A gas cooker of about 25 kg hangs on a cross axle and slides fore and aft by hand. This bracket carries the axle's left end.

Zero is the centre of the top face of a round steel stilt, 22 mm across, which rises from the slide. An M8 screw goes down through the stilt from above, parallel to z. The axle's end face is 16 mm right of zero, its axis 120 mm behind and 137 mm above, with an M8 thread in the end. The cooker's side wall is 26 mm to the right. A fixed post stands 12 mm to the left, from 60 mm behind zero backward, or 56 mm with the cooker at its rear stop.

The load is half the cooker, 125 N down at the axle. Its surroundings are hot and greasy, and hands come near when the cooker is pushed. We build 200 machines a year.

The axle sits behind, above and beside the stilt. One plate with a folded foot covers all three offsets, so I laser-cut 4 mm stainless 304 and fold it once.

The upright stands 12 to 16 mm right of the stilt's centre, flat against the axle's end and 10 mm from the cooker's wall. It rises slantwise to a 9 mm hole for the axle's screw, with at least 10 mm of metal around it. The foot is 43 mm long, folds left under the upright and has a 9 mm hole over the stilt. This hole ends only 2.5 mm from the bend and would be drawn oval, so it is drilled after folding.

At the foot the plate sees 125 N × 120 mm = 15 N m in its own plane. With a section of 39.5 × 4 mm, square to its slant, that is 14 MPa. Across the foot, 125 N × 14 mm adds about 15 MPa at the fold. Both are low for 304. The 15 N m also twists the 43 × 4 mm foot on its way to the stilt: about 70 MPa in shear, or some 120 MPa equivalent with the bending, against a yield of about 205 MPa. That holds, and the thickness keeps the cooker from swaying. The corners are rounded for the hands.

The part in CadQuery (millimetres):

```python
"""Left bracket."""

import math
import cadquery as cq

HEAVY = 4
BEND_RADIUS = 5
CLEAR = {3: 3.4, 4: 4.5, 5: 5.5, 6: 6.6, 8: 9, 12: 13}
HIGH_TRACK_Z = 185
COOKER_Y, COOKER_Z = 298, 201  # the cooker's lower front edge; this and STILT_Y, STILT_Z are in the machine's coordinates
PIVOT_Y = 109
PIVOT_Z = 169
BRACKET_OFFSET = 12
SLIDER = 23
STILT = 37
STILT_Y, STILT_Z = 287, HIGH_TRACK_Z - 12 + SLIDER
LEFT_BRACKET = [(-15, 9), (28, 9), (28, 12), (136, 115, 20), (136, 152, 14), (106, 152, 14), (-15, 24, 10)]

# Upright with a folded foot, drawn about the screw of its stilt.
upright = (
    cq.Workplane("YZ", origin=(BRACKET_OFFSET, 0, 0))
    .polyline([c[:2] for c in LEFT_BRACKET])
    .close()
    .extrude(HEAVY)
)
for y, z, radius in (c for c in LEFT_BRACKET if len(c) > 2):
    corner = cq.selectors.NearestToPointSelector((BRACKET_OFFSET + HEAVY / 2, y, z))
    upright = upright.edges("|X").edges(corner).fillet(radius)

outer = BEND_RADIUS + HEAVY
bend_x = BRACKET_OFFSET + HEAVY - outer
diagonal = math.sqrt(0.5)
foot = (
    cq.Workplane("XZ", origin=(0, 28, 0))
    .moveTo(bend_x - 18, 0)
    .lineTo(bend_x, 0)
    .threePointArc((bend_x + outer * diagonal, outer - outer * diagonal), (bend_x + outer, outer))
    .lineTo(bend_x + BEND_RADIUS, outer)
    .threePointArc((bend_x + BEND_RADIUS * diagonal, outer - BEND_RADIUS * diagonal), (bend_x, HEAVY))
    .lineTo(bend_x - 18, HEAVY)
    .close()
    .extrude(28 + 15)
    .edges("|Z and <X")
    .fillet(5)
)

stilt_hole = cq.Workplane("XY").circle(CLEAR[8] / 2).extrude(HEAVY)
pivot_hole = (
    cq.Workplane("YZ", origin=(BRACKET_OFFSET, 0, 0))
    .center(COOKER_Y + PIVOT_Y - STILT_Y, COOKER_Z + PIVOT_Z - STILT_Z - STILT)
    .circle(CLEAR[8] / 2)
    .extrude(HEAVY)
)

result = upright.union(foot).cut(stilt_hole).cut(pivot_hole)
```
